- Finger button in the top edge of a hand controller, working a small switch.
- Datum: the flat seat inside the shell, round the opening; outward is positive.
- Opening: 15.0 x 6.4 mm with rounded corners, shared by two shells that close over the button.
- Outer surface: 3.6 mm out from the seat, with a collar that stands about 0.5 mm higher.
- Switch: plunger 3.4 mm across, tip 2.0 mm behind the seat, 0.3 mm of travel. It also returns the button.
- Tolerances must never hold the switch pressed.
- Load: a child's finger, also off centre.
- 200,000 a year.

The shells close over the part, so a flange is enough to keep it in. It is 1.2 mm thick and stands out 0.9 mm along both long sides. It rests 0.4 mm behind the seat, and this float takes up tolerances before they can press the switch.

The body is 14.6 x 6 mm, 0.2 mm clear all round. Its arched top stands 1.6 mm above the outer surface, so it still projects from the collar when pressed.

Solid, it would be a thick block that sinks in the mould. Two pockets from behind leave side walls of about 1 mm and a 1.5 mm web in the middle. The web ends in a 1.4 x 3 mm tip that meets the plunger.

ABS, injection moulded, parted under the flange; the body narrows away from there, so no slide is needed.

CAD program (CadQuery, mm):

```python
"""Shoulder button. z = 0 is the flange's outer face, at rest 0.4 mm behind the shell's seat; +z points outward."""

import cadquery as cq

DRAFT = 1
BUTTON_FLOAT = 0.4
FLANGE_T = 1.2
SHOULDER = (14.6, 6)
SHOULDER_PROUD = 1.6
SEAM_SEAT = 3.6  # flat seats for the flanges behind the top edge
PLUNGER_D = 3.4


def oblong(width, length, radius):
    return cq.Sketch().rect(width, length).vertices().fillet(radius)


def button_pockets(size, height):
    """Two cores, one each side of the web that presses the switch."""
    long, wide = size[0] / 2 - 1.9, size[1] - 2.1
    pocket = (
        cq.Workplane("XY", origin=(long / 2 + 0.75, 0, -FLANGE_T - 0.1))
        .placeSketch(oblong(long, wide, 0.9))
        .extrude(height - 1.5 + FLANGE_T + 0.1, taper=DRAFT)
    )
    return pocket.union(pocket.mirror("YZ"))


def button(plan, size, height, flange, reach, crown_r):
    """A cap from z = 0 up, on a flange that the shell traps, with a web that reaches the switch's plunger."""
    cap = cq.Workplane("XY").placeSketch(plan).extrude(height, taper=0.6).faces(">Z").edges().fillet(crown_r)
    rim = cq.Workplane("XY").placeSketch(flange).extrude(-FLANGE_T)
    web = (
        cq.Workplane("XY", origin=(0, 0, -FLANGE_T + 0.1))
        .rect(1.4, PLUNGER_D - 0.4)
        .extrude(-(reach - FLANGE_T + 0.1), taper=DRAFT)
    )
    return cap.union(rim).cut(button_pockets(size, height)).union(web)


SHOULDER_REACH = FLANGE_T + 0.4


def make_shoulder_button():
    high, wide = BUTTON_FLOAT + SEAM_SEAT + SHOULDER_PROUD, SHOULDER[0] / 2 + 0.5
    key = button(
        oblong(*SHOULDER, 1.5),
        SHOULDER,
        high - 0.7,
        oblong(SHOULDER[0], SHOULDER[1] + 1.8, 1.5),
        SHOULDER_REACH,
        0.5,
    )
    # arched top
    arch = (
        cq.Workplane("XZ")
        .polyline([(-wide + 1.3, high - 0.8), (wide - 1.3, high - 0.8), (0, high + 0.3)])
        .close()
        .extrude(SHOULDER[1] / 2 - 0.7, both=True)
        .edges(">Z")
        .fillet(20)
    )
    return key.union(arch)


result = make_shoulder_button()
```
